Upper half of a small robot's gearbox. It has to support the output shaft's top end and hold down everything beneath. Origin on that shaft, heights from the floor, mm.
- The lower half ends at 51.4. Its gear room spans x -15.6 to 22 and y -30 to 13; its motor room x -48.3 to -17.2 and y -29.6 to -4.9.
- Three 2.6 x 8 screws at (-34, -35.6), (-34, 1.1) and (28, -8).
- Motor: flat top at 60.5, pushed up by foam; 8 mm end bosses on an axis at y -17.2, height 51.4; two terminals stick out 3.5 mm at its -x end, 8 mm to either side of that axis.
- Shaft: 2.95 across, ends at 52.6, in a sleeve bush 4.5 outside and 3 long, from 47.5 up.
- Two 2 mm gear pins end at 55. At (10.6, -10.6) the gear's hub ends at 46.7 and carries a gate mark; at (-0.8, -17.2) it ends at 52.
- The robot's ceiling is at 63; a hand's 100 N bends it down onto the lid.
- 100,000 a year, greased inside.

Headroom shapes the lid: the motor's top is at 60.5 and the ceiling at 63. A 1.5 mm roof bears directly on the motor's flat and ends at 62, 1 mm clear; when a hand bends the ceiling down, this roof and its walls take the load. Over the gears the roof drops to 55.9 inside, which shortens the bosses that hang from it.

The shaft's boss is 7.5 mm across and reaches down to 47.5, where the sleeve bush is pressed in 0.03 mm tight. Two slimmer bosses take the pins' ends and keep the gears down. One stops 0.4 mm above the first hub, which leaves room for its gate mark; the other leaves 0.15 mm.

The shaft's bearings are in different pieces, so the lid must sit true. Four ribs reach 2 mm into the lower half and centre it before the screws go in, through lugs 2 mm thick. Half-round notches close over the motor's bosses.

It is an ABS moulding. All bosses, rooms and ribs lie on the core side and draw straight, so the mould needs no slide.

The part in FreeCAD (millimetres):

```python
"""Gearbox lid."""

import math
import FreeCAD as App
import Part
from FreeCAD import Vector

WALL, THIN = 2, 1.5
DRAFT = 0.6
CLEAR_D = 2.9
LIGHT_PRESS = 0.03
SHAFT_D = 3
SHAFT_BUSH_D, SHAFT_BUSH_L, SHAFT_BUSH_Z = 4.5, 3, (27.8, 47.5)  # undersides of the shaft's lower bush, which sits in another piece, and of the lid's
CROWN_MODULE = 0.5
SPUR_MODULE = 0.6
SHIFT = 0.3
MOTOR_TEETH = 10
PINION_TEETH = 12
MIDDLE_TEETH = 32
OUTPUT_TEETH = 38
CROWN_DISC = 1.3
GEAR_W = 3
GEAR_GAP = 0.4
OUTPUT_Z = 40
END_PLAY = 0.15
GATE_ROOM = 0.4  # over the middle gear's hub, which carries its gate's vestige
MIDDLE_Z = OUTPUT_Z + GEAR_W + GEAR_GAP
CROWN_Z = MIDDLE_Z + GEAR_W + GEAR_GAP
CROWN_HUB = (39.7, 52)
MIDDLE_ANGLE, CROWN_ANGLE = -45, 210
PIN_D, PIN_L, PIN_Z = 2, 20, 35


def polar(r, angle, centre=(0, 0)):
    return centre[0] + r * math.cos(math.radians(angle)), centre[1] + r * math.sin(math.radians(angle))


def crown_depth(module, pinion_teeth):
    """From a pinion's axis to the roots of the crown gear that it drives."""
    return module * (pinion_teeth / 2 + SHIFT + 1.25)


def lean(height, draft=DRAFT):
    return abs(height) * math.tan(math.radians(draft))


MIDDLE_AT = polar(SPUR_MODULE * (PINION_TEETH + OUTPUT_TEETH) / 2, MIDDLE_ANGLE)
CROWN_AT = polar(SPUR_MODULE * (PINION_TEETH + MIDDLE_TEETH) / 2, CROWN_ANGLE, MIDDLE_AT)
MOTOR_FLATS = 18.3
MOTOR_L = 30.8
MOTOR_TAB_Y = 8
MOTOR_BOSS = 8
MOTOR_X, MOTOR_Y, MOTOR_Z = CROWN_AT[0] - 16.5, CROWN_AT[1], CROWN_Z + CROWN_DISC + crown_depth(CROWN_MODULE, MOTOR_TEETH)
GEAR_ROOM = (MOTOR_X + 1.7, 22, -30, 13)  # x from, x to, y from, y to
MOTOR_ROOM = (MOTOR_X - MOTOR_L - 0.2, MOTOR_X + 0.15, MOTOR_Y - 12.35, MOTOR_Y + 12.35)
GEAR_ROOF, MOTOR_ROOF = MOTOR_Z + 4.5, MOTOR_Z + MOTOR_FLATS / 2
LID_SCREWS = [(-34, MOTOR_ROOM[2] - 6, 90), (-34, MOTOR_ROOM[3] + 6, 270), (GEAR_ROOM[1] + 6, -8, 180)]  # and the way to the wall
LID_GUIDES = [(GEAR_ROOM[1], -22, 180), (GEAR_ROOM[0], 7, 0), (15, GEAR_ROOM[2], 90), (15, GEAR_ROOM[3], 270)]  # and the way from the wall


def patch(at, z, length, width, radius=0, turn=0):
    """The outline of a rectangle, with round corners if it has a radius."""
    x, y = length / 2 - radius, width / 2 - radius
    corners = [Vector(x, y, 0), Vector(-x, y, 0), Vector(-x, -y, 0), Vector(x, -y, 0)]
    if radius:
        arcs = [Part.makeCircle(radius, c, Vector(0, 0, 1), 90 * i, 90 * (i + 1)) for i, c in enumerate(corners)]
        edges = []
        for arc, following in zip(arcs, arcs[1:] + arcs[:1]):
            edges += [arc, Part.makeLine(arc.Vertexes[-1].Point, following.Vertexes[0].Point)]
        outline = Part.Wire(edges)
    else:
        outline = Part.makePolygon(corners + corners[:1])
    outline.Placement = App.Placement(Vector(at[0], at[1], z), App.Rotation(Vector(0, 0, 1), turn))
    return outline


def draw(at, length, width, z0, z1, radius=0, turn=0):
    """Stands the outline at z0 and draws it to z1, narrowing by the draft."""
    inset = lean(z1 - z0)
    start = patch(at, z0, length, width, radius, turn)
    end = patch(at, z1, length - 2 * inset, width - 2 * inset, radius - inset if radius else 0, turn)
    return Part.makeLoft([start, end], True, True)


def room(limits, z0, z1, grow=0, radius=0):
    x0, x1, y0, y1 = limits
    return draw(((x0 + x1) / 2, (y0 + y1) / 2), x1 - x0 + 2 * grow, y1 - y0 + 2 * grow, z0, z1, radius)


def rib(at, length, thick, z0, z1, turn=0):
    """A rib from its root at z0 to its crest at z1, where it has the sizes given."""
    return draw(at, length + 2 * lean(z1 - z0), thick + 2 * lean(z1 - z0), z0, z1, turn=turn)


def post(at, d, z0, z1, draft=DRAFT):
    """A round boss or cored hole from z0 to z1, where it is d across."""
    base, way = Vector(at[0], at[1], z0), Vector(0, 0, math.copysign(1, z1 - z0))
    if draft:
        return Part.makeCone(d / 2 + lean(z1 - z0, draft), d / 2, abs(z1 - z0), base, way)
    return Part.makeCylinder(d / 2, abs(z1 - z0), base, way)


def rod(start, way, d, length):
    return Part.makeCylinder(d / 2, length, Vector(*start), Vector(*way))


def motor_notches():
    """Seats for the motor's two bosses and gaps for its terminals, half in the base and half in the lid."""
    notches = [rod((MOTOR_ROOM[0] - 3, MOTOR_Y, MOTOR_Z), (1, 0, 0), MOTOR_BOSS + 0.1, MOTOR_L + 6)]
    for side in (-1, 1):
        notches.append(rod((MOTOR_ROOM[0] - 3, MOTOR_Y + side * MOTOR_TAB_Y, MOTOR_Z), (1, 0, 0), 4, 4))
    return notches


lid = room(GEAR_ROOM, MOTOR_Z, GEAR_ROOF + THIN, THIN, 3.5)
lid = lid.fuse(room(MOTOR_ROOM, MOTOR_Z, MOTOR_ROOF + THIN, THIN, 2))
for x, y, way in LID_SCREWS:
    lid = lid.fuse(draw(polar(2, way, (x, y)), 11, 7, MOTOR_Z, MOTOR_Z + WALL, 3.4, way))
    lid = lid.cut(post((x, y), CLEAR_D, MOTOR_Z + WALL, MOTOR_Z, 0))
lid = lid.removeSplitter()
lid = lid.cut(room(GEAR_ROOM, MOTOR_Z, GEAR_ROOF, 0, 2))
lid = lid.cut(room(MOTOR_ROOM, MOTOR_Z, MOTOR_ROOF, 0, 0.5))
for notch in motor_notches():
    lid = lid.cut(notch)
for x, y, way in LID_GUIDES:  # ribs that enter the base and centre the lid
    lid = lid.fuse(rib(polar(1, way, (x, y)), 3, 1.1, GEAR_ROOF, MOTOR_Z, way))
    lid = lid.fuse(rib(polar(1.25, way, (x, y)), 2.3, 1, MOTOR_Z, MOTOR_Z - WALL, way))
lid = lid.removeSplitter()
# seat of the drive shaft's bush
low = SHAFT_BUSH_Z[1]
lid = lid.fuse(post((0, 0), SHAFT_BUSH_D + 2 * THIN, GEAR_ROOF, low))
lid = lid.cut(post((0, 0), SHAFT_BUSH_D - LIGHT_PRESS, low, low + SHAFT_BUSH_L, 0))
lid = lid.cut(post((0, 0), SHAFT_BUSH_D - LIGHT_PRESS, low, low + 0.3, 45))
lid = lid.cut(post((0, 0), SHAFT_D + 0.5, low + SHAFT_BUSH_L, GEAR_ROOF))
# bosses that trap the pins and keep the gears down
for at, low in ((MIDDLE_AT, MIDDLE_Z + GEAR_W + 0.3 + GATE_ROOM), (CROWN_AT, CROWN_HUB[1] + END_PLAY)):
    lid = lid.fuse(post(at, PIN_D + 2.5, GEAR_ROOF, low))
    lid = lid.cut(post(at, PIN_D + 0.04, low, PIN_Z + PIN_L + END_PLAY))
    lid = lid.cut(post(at, PIN_D + 0.1, low, low + 0.3, 45))

result = lid.removeSplitter()
Part.show(result)
```
